Rain and spray must stay out of a boat's battery hatch, which is opened by hand on every trip. The seal lies in a groove under the hatch's rim and closes on a flat deck. Measured from the hatch's centre, the groove is a round-ended loop, 391.8 by 87.8 mm outside and 382.2 by 78.2 mm inside. Its roof stands 2.0 mm above the deck when the hatch is shut, or 2.2 mm once the fasteners' play is taken up. Four turn buttons hold the hatch, and each should carry no more than about 30 N. Ten seals are needed a year.

The low force on the buttons settles the material: very soft closed-cell foam. The ring is 4 mm wide and about 870 mm round, so its area is 3,475 mm². At 30 kPa it pushes with 104 N, or 26 N on each button. A foam that pushes back at 70 kPa would put 61 N on each.

I cut it from 3 mm sheet with a self-adhesive back, which is stuck to the groove's roof and holds the ring there when the hatch is lifted. At 2.0 mm it is squeezed by 33%, and at 2.2 mm still by 27%. The outline is 391 by 87 mm, which leaves 0.4 mm on either side in the groove for the foam to spread.

A laser cuts the loop in one piece, so there is no butt joint to leak, and ten a year need no cutting die.

The model, in OpenSCAD:

```openscad
// Main gasket.

$fn = 192;

HATCH_W = 94;
MAIN_HATCH_L = 398;
FOAM_T = 3;
GASKET_IN = 3.5;
GASKET_W = 4;
eps = 0.01;

// Slot along y, length and width overall
module slot(length, width, height) {
    linear_extrude(height)
        hull()
            for (y = [-1, 1])
                translate([0, y * (length - width) / 2])
                    circle(d = width);
}

module gasket_ring(length, height) {
    outer = 2 * GASKET_IN;
    inner = 2 * (GASKET_IN + GASKET_W);
    difference() {
        slot(length - outer, HATCH_W - outer, height);
        translate([0, 0, -eps])
            slot(length - inner, HATCH_W - inner, height + 2 * eps);
    }
}

gasket_ring(MAIN_HATCH_L, FOAM_T);
```
